Two push buttons and three signal lamps form the control panel of an outdoor hire robot, and this part holds them on its plastic hood. The buttons have M16 necks, 18 mm heads and nuts 21 mm across corners; the lamps have M8 necks and nuts 11.5 mm across corners. Behind the part, the 3.5 mm hood has a cutout of about 125 x 47 mm and, centred on it, four holes for M4 screws at 160 x 64 mm. A surround of 180 x 84 mm with a window of 132 x 50 mm lies on top under the same screws. Wet gloves press the buttons, and 1,000 panels are built a year.

The device nuts need a hard seat, since plastic creeps under them and the seals then leak. That makes this a flat plate of 2 mm 5052 aluminium, laser-cut and tumbled so that no edge is sharp.

It matches the surround's 180 x 84 mm outline, with 6 mm corners and four 4.5 mm holes at 160 x 64 mm. All five devices sit in one row, because the cutout behind is only 47 mm high, and two rows would leave gaps of about 5 mm round the nuts. The buttons are at 42 mm either side of the middle, in 16.2 mm holes. The lamps are 16 mm apart between them, in 8.2 mm holes.

That leaves about 10 mm between a button's nut and the next lamp's nut, and as much to the end of the cutout. The lamps' nuts are only about 4.5 mm apart, too close for the jaws of an open spanner. All the nuts are 3 mm high and so lie within the thickness of the 3.5 mm hood, where a flat spanner's handle would hit the edge of the cutout. So all five take a thin-walled tube spanner from behind, and its wall of about 2 mm fits each of these gaps. A glove on one button doesn't cover the other.

The model, in FreeCAD:

```python
"""Panel plate."""

import FreeCAD as App
import Part
from FreeCAD import Vector

SIDES = (1, -1)  # either side of the middle, along and across
THIN = 2
CLEAR = {3: 3.4, 4: 4.5, 5: 5.5, 6: 6.6, 8: 9, 10: 11}
PANEL_L = 180
PANEL_W = 84
PANEL_SCREW_PITCH = (160, 64)
PANEL_BUTTON_X, PANEL_LAMP_X = (-42, 42), (-16, 0, 16)


def grid(along_x, along_y):
    return [(i * along_x / 2, j * along_y / 2) for i in SIDES for j in SIDES]


def rod(d, low, high, at=(0, 0)):
    return Part.makeCylinder(d / 2, high - low, Vector(at[0], at[1], low))


def block(length, width, low, high, r):
    box = Part.makeBox(length, width, high - low, Vector(-length / 2, -width / 2, low))
    upright = [e for e in box.Edges if e.BoundBox.ZLength > (high - low) / 2]
    return box.makeFillet(r, upright)


def holes(places, d, low=-9, high=9):
    return [rod(d, low, high, place) for place in places]


plate = block(PANEL_L, PANEL_W, 0, THIN, 6)
plate = plate.cut(holes(grid(*PANEL_SCREW_PITCH), CLEAR[4]))
plate = plate.cut(holes([(x, 0) for x in PANEL_BUTTON_X], 16.2))
plate = plate.cut(holes([(x, 0) for x in PANEL_LAMP_X], 8.2))

result = plate
Part.show(result)
```
